Each wheel of an 80 kg skid-steered robot needs its own bearings, so that no side load reaches the gearbox. This part holds them outside the drive case. Datum: the case's outer face, z outward.

- Case: 90 mm square face with a recess 52 mm across and 3 mm deep; four M6 threads on a 76 mm circle.
- Two 6204 bearings (20 × 47 × 14), pressed on the axle, stand at z −3 to 11 and 34 to 48. The inner one's outer ring rests on the recess floor. The balls may not be preloaded when the joint is closed.
- A 30 × 47 × 7 shaft seal runs on the wheel hub, outboard of the bearings.
- The hub's flange turns at z 62.
- An O-ring, 54 mm bore and 2 mm cord, seals the joint to the case.
- Wheel load 245 N at z 60, a quarter above an even share of the weight; side force 200 N at the ground, 140 mm below the axis.
- Rain and mud. 1,200 a year.

Everything here is round about one axis, so it is turned from 6061 bar; the O-ring groove is turned too, and only the bolt holes are drilled.

Both bearings slide into one straight bore of 47.01 mm, which keeps them in line. A lip of 41 mm bore at z 48.2 stops the outer ring and leaves 0.2 mm of end play. The spigot, 51.9 mm across, ends 0.3 mm short of the recess floor, so only the flange bears. The seal sits at z 52 to 59, and the body ends at 60, 2 mm clear of the hub.

The flange is 88 mm across and 10 mm thick. Side force and wheel load bend the joint with 200 × 0.14 + 245 × 0.06 = 43 N m. Over the 76 mm circle that pulls one M6 screw with about 0.6 kN, which is little for it. The body is 58 mm across, a 5.5 mm wall, and leaves room for the screw heads. The groove is 1.5 mm deep and squeezes the O-ring by a quarter.

The model, in CadQuery:

```python
"""Bearing housing."""

import cadquery as cq

CLEAR = {2: 2.4, 3: 3.4, 4: 4.5, 5: 5.5, 6: 6.6, 8: 9}
SLIP_FIT = 0.01  # H7; only the inner ring of each bearing is pressed, the outer one slides home
LEAD_IN = 0.5  # bevel of bores, spigot and flange
HOUSING_D, HOUSING_L, HOUSING_FLANGE_D, HOUSING_FLANGE_T, HOUSING_PCD = 58, 60, 88, 10, 76
SPIGOT_D = 52
SPIGOT_L = 3
FLANGE_GROOVE = (54, 59.4, 1.5)
SPIGOT_RELIEF = 0.3  # the housing's spigot ends short of the floor of its seat, so that only the flange bears
WHEEL_BEARING, WHEEL_SEAL, BEARING_SPAN = (20, 47, 14), (30, 47, 7), 51  # 6204
END_PLAY = 0.2  # at the outer bearing, so that closing up doesn't load the balls

bore, spigot, seat = WHEEL_BEARING[1] + SLIP_FIT, SPIGOT_D - 0.1, BEARING_SPAN - SPIGOT_L + END_PLAY
groove, lip, end = FLANGE_GROOVE, BEARING_SPAN - SPIGOT_L + 4, SPIGOT_RELIEF - SPIGOT_L

# flange, barrel and spigot
housing = (
    cq.Workplane("XY")
    .circle(HOUSING_FLANGE_D / 2)
    .extrude(HOUSING_FLANGE_T)
    .edges("%CIRCLE")
    .chamfer(LEAD_IN)
    .faces(">Z")
    .workplane()
    .circle(HOUSING_D / 2)
    .extrude(HOUSING_L - HOUSING_FLANGE_T)
    .edges("%CIRCLE")
    .filter(lambda e: abs(e.Center().z - HOUSING_FLANGE_T) < 1e-4 and e.radius() < HOUSING_D / 2 + 1)
    .fillet(2)
    .faces("<Z")
    .workplane()
    .circle(spigot / 2)
    .extrude(-end)
)

# bearing bore from below, seal bore from above, with a lip between them
housing = (
    housing.faces("<Z")
    .workplane()
    .cboreHole(41, bore, seat - end)
    .faces(">Z")
    .workplane()
    .hole(WHEEL_SEAL[1], HOUSING_L - lip)
)
housing = housing.faces("<Z").edges().chamfer(LEAD_IN)
housing = housing.faces(">Z").edges(cq.selectors.RadiusNthSelector(0)).chamfer(LEAD_IN)
housing = housing.faces(">Z").edges(cq.selectors.RadiusNthSelector(-1)).chamfer(1)

# groove and screw holes in the flange
housing = housing.cut(cq.Workplane("XY").circle(groove[1] / 2).circle(groove[0] / 2).extrude(groove[2]))
housing = housing.cut(
    cq.Workplane("XY").polarArray(HOUSING_PCD / 2, 0, 360, 4).circle(CLEAR[6] / 2).extrude(HOUSING_FLANGE_T)
)

result = housing
```
